A miniature reducer needs a tubular housing that carries its output bearing and seal; 1,500 are wanted yearly. Measure from the seam where it meets the fixed flange, toward the output. The flange's spigot has a 36.2 mm centring land to 2.5 mm, an O-ring of 0.8 mm cord to 3.6 mm, and an M36 x 0.5 thread to 7 mm. Sixteen 3 mm balls run on a 29.7 mm circle at 15.2 mm, round an output flange of 28 mm diameter that ends at 20.5 mm. Their one-piece cage reaches 17.5 mm. A lip seal for a 33 mm seat, 2 mm wide, closes the end. Host screw heads leave a circle of 43 mm for the body. The bearing takes 1,150 N axially and 300 N radially, either way. The balls must go in without splitting a ring.

I cut the outer race in the housing itself, which saves a separate ring and its fit. That calls for 100Cr6, turned from bar, with only the race hardened and then ground.

The race bore is 31.4 mm. With the output flange pushed aside, the gap is 31.4 - 28 = 3.4 mm, so a 3 mm ball drops in. The race is a gothic arch, so one row takes thrust both ways.

The outside is 39 mm. That leaves 1.5 mm of wall over the thread and about 3.1 mm behind the race. The mouth has a lead-in so that the O-ring isn't cut. The seal's seat is 2.3 mm deep, which sets the seal 0.3 mm below the end.

Four 1.5 mm holes in the end face take a pin driver. They stop short of the race, so its backing stays solid.

The part in CadQuery (millimetres):

```python
"""Housing L. Outer race of the four-point output bearing and the seal's seat, in one piece with the tube that screws on the spigot."""

from math import cos, radians, sin, tan
import cadquery as cq

CONTACT_ANGLE = 30  # four-point contact, with balls graded for a light preload
ARCH = 0.54  # radius of a race's flank, in ball diameters
SPIGOT_STEP = 0.2  # the spigot's land over its thread
CORD_GROOVE_W = 1.1
CORD_LEAD_IN = (0.3, 0.5)  # across and along, in the housing's mouth
DRIVER_HOLES = 4  # in the housing's end, for the pin driver that tightens it
SEAL_SETBACK = 0.3
SEAL_LEAD_IN = (0.2, 0.5)
BREAK = 0.1  # a broken edge
DRILL_POINT = 118

edge = 0.4  # lead-in chamfers
# housing
housing_d = 39
seam = 9.5
housing_end = 29.5
spigot_thread = 36
land_length = 2.5
driver_circle = 36
driver_hole = (1.5, 2.5)  # diameter, depth
# output bearing and flange
race_front = 22.6
race_bore = 31.4
ball_row = 24.7
ball = 3
seal_d = 33
seal_w = 2
journal_d = 28

spigot_d = spigot_thread + SPIGOT_STEP
thread_from = land_length + CORD_GROOVE_W
housing_length = housing_end - seam
ball_circle = (journal_d + race_bore) / 2


def arch_depth(z):
    """How far a race lies from the circle of ball centres, at z beside the row: two arcs that meet in a gothic arch."""
    r = ARCH * ball
    across = (r - ball / 2) * cos(radians(CONTACT_ANGLE))
    along = (r - ball / 2) * sin(radians(CONTACT_ANGLE))
    return (r**2 - (abs(z) + along) ** 2) ** 0.5 - across


def at(dz):
    """A point of the outer race of the output bearing, at dz beside the row."""
    return ball_circle / 2 + arch_depth(dz), seam - ball_row + dz


# z = 0 on the seam, and the output lies toward -Z. Places along the axis in the sizes run from the flange's motor face, seam before the seam.
end, race = -housing_length, seam - race_front
seat = end + SEAL_SETBACK + seal_w
housing_section = [
    (housing_d / 2 - BREAK, 0),
    (housing_d / 2, -BREAK),
    (housing_d / 2, end + edge / 2),
    (housing_d / 2 - edge / 2, end),
    (seal_d / 2 + SEAL_LEAD_IN[0], end),
    (seal_d / 2, end + SEAL_LEAD_IN[1]),
    (seal_d / 2, seat),
    (race_bore / 2, seat),
    (race_bore / 2, race - BREAK),
    (race_bore / 2 + BREAK, race),
    (spigot_thread / 2, race),
    (spigot_thread / 2, -thread_from),
    (spigot_d / 2, -thread_from),
    (spigot_d / 2, -CORD_LEAD_IN[1]),
    (spigot_d / 2 + CORD_LEAD_IN[0], 0),
]

# The gear's torque goes from the ring straight into the flange: the thread bears only the bearing's loads and its drag.
# It is tightened with thread locker to 2.5, 8 and 18 N m (S, M, L)
housing = cq.Workplane("XZ").polyline(housing_section).close().revolve(360, (0, 0, 0), (0, 1, 0))

reach = ball / 2 * 0.98
raceway = (
    cq.Workplane("XZ")
    .moveTo(*at(-reach))
    .threePointArc(at(-reach / 2), at(0))
    .threePointArc(at(reach / 2), at(reach))
    .close()
    .revolve(360, (0, 0, 0), (0, 1, 0))
)

hole_d, hole_depth = driver_hole
hole_tip = hole_depth + hole_d / 2 / tan(radians(DRILL_POINT / 2))
blind_hole = (
    cq.Workplane("XZ")
    .polyline([(0, 0), (hole_d / 2, 0), (hole_d / 2, hole_depth), (0, hole_tip)])
    .close()
    .revolve(360, (0, 0, 0), (0, 1, 0))
    .val()
)
driver_holes = (
    cq.Workplane("XY", origin=(0, 0, end))
    .polarArray(driver_circle / 2, 0, 360, DRIVER_HOLES)
    .eachpoint(lambda loc: blind_hole.moved(loc), useLocalCoordinates=True)
)

result = housing.cut(raceway).cut(driver_holes)
```
